A carriage drives itself along a 10 m track with a pinion: module 4, 20 teeth, 20° pressure angle, 19.53° helix, left hand. Design the toothed bar that it runs on, in lengths of 1,000 mm that butt without disturbing the pitch.

Measure from the pitch line and the seat's top. The pinion's teeth cover the heights from 7 mm below the seat to 39 mm above it. Dowel pins standing in the seat touch the bar's back 35 mm behind the pitch line. The seat has M10 threads 22 mm behind the pitch line, 125 mm apart, the first 62.5 mm from the end. The carriage passes 60 mm above the seat.

The tooth force reaches 8.7 kN, in either direction, in grinding dust with grease. Nine per track, 360 a year.

Joints decide the teeth. With module 4 and a 19.53° helix the pitch along the bar is 13.333 mm, so exactly 75 pitches make 1,000 mm. At the seat both ends fall in the middle of a gap, and the next bar carries on in step.

The section is 39 × 39 mm, as tall as the pinion's cover. On that width the tooth root sees about 8,700 / (39 × 4 × 0.485) = 115 MPa. Dust makes wear the greater risk, so I take C45: sawn, toothed, induction-hardened and ground.

Eight M10 screws sit in 18 mm counterbores, 11 mm deep, so their heads stay below the top. At about 45 kN each they hold 8 × 45 × 0.15 = 54 kN by friction, and the pins only align the back. The counterbores leave 8 mm to the tooth roots and 4 mm to the back.

The part in FreeCAD (millimetres):

```python
"""Rack."""

import math

import FreeCAD as App
import Part
from FreeCAD import Vector

CLEARANCE = {3: 3.4, 4: 4.5, 5: 5.5, 6: 6.6, 8: 9, 10: 11, 12: 13.5, 16: 17.5, 20: 22}
COUNTERBORE = {5: 9.5, 6: 11, 8: 15, 10: 18, 12: 20, 16: 26}
RACK_LENGTH, RACK_SIDE, RACK_SCREWS, RACK_HOLE_Y = 1000, 39, 125, -22
MODULE = 4
RACK_TEETH = 75
HELIX = math.degrees(math.acos(math.pi * MODULE * RACK_TEETH / RACK_LENGTH))


def grid(place, dx, dy=0, nx=2, ny=None):
    """Places in a row or rectangle about a middle."""
    nx, ny = nx if dx else 1, ny or (2 if dy else 1)
    return [place + Vector((i - (nx - 1) / 2) * dx, (j - (ny - 1) / 2) * dy, 0) for i in range(nx) for j in range(ny)]


def bore(shape, places, d, depth):
    return shape.cut([Part.makeCylinder(d / 2, depth, p, Vector(0, 0, -1)) for p in places])


def screw_holes(shape, places, size, depth, sink=0):
    shape = bore(shape, places, CLEARANCE[size], depth)
    if sink:
        shape = bore(shape, places, COUNTERBORE[size], sink)
    return shape


RACK_HOLES = grid(Vector(RACK_LENGTH / 2, RACK_HOLE_Y, RACK_SIDE), RACK_SCREWS, nx=RACK_LENGTH // RACK_SCREWS)
length = RACK_LENGTH

lean, slope = math.cos(math.radians(HELIX)), math.tan(math.radians(20))
half = lambda y: (math.pi * MODULE / 4 + y * slope) / lean
run = Vector(-math.tan(math.radians(HELIX)), 0, 1) * RACK_SIDE
points = [Vector(hand * half(y), y, 0) for hand, y in ((-1, MODULE + 1), (-1, -1.25 * MODULE), (1, -1.25 * MODULE), (1, MODULE + 1))]
gap = Part.Face(Part.makePolygon([*points, points[0]])).extrude(run)

part = Part.makeBox(length, RACK_SIDE, RACK_SIDE, Vector(0, MODULE - RACK_SIDE, 0))
part = part.cut([gap.translated(Vector(k * RACK_LENGTH / RACK_TEETH, 0, 0)) for k in range(length * RACK_TEETH // RACK_LENGTH + 2)])
part = screw_holes(part, RACK_HOLES, 10, RACK_SIDE, 11)

result = part
Part.show(result)
```
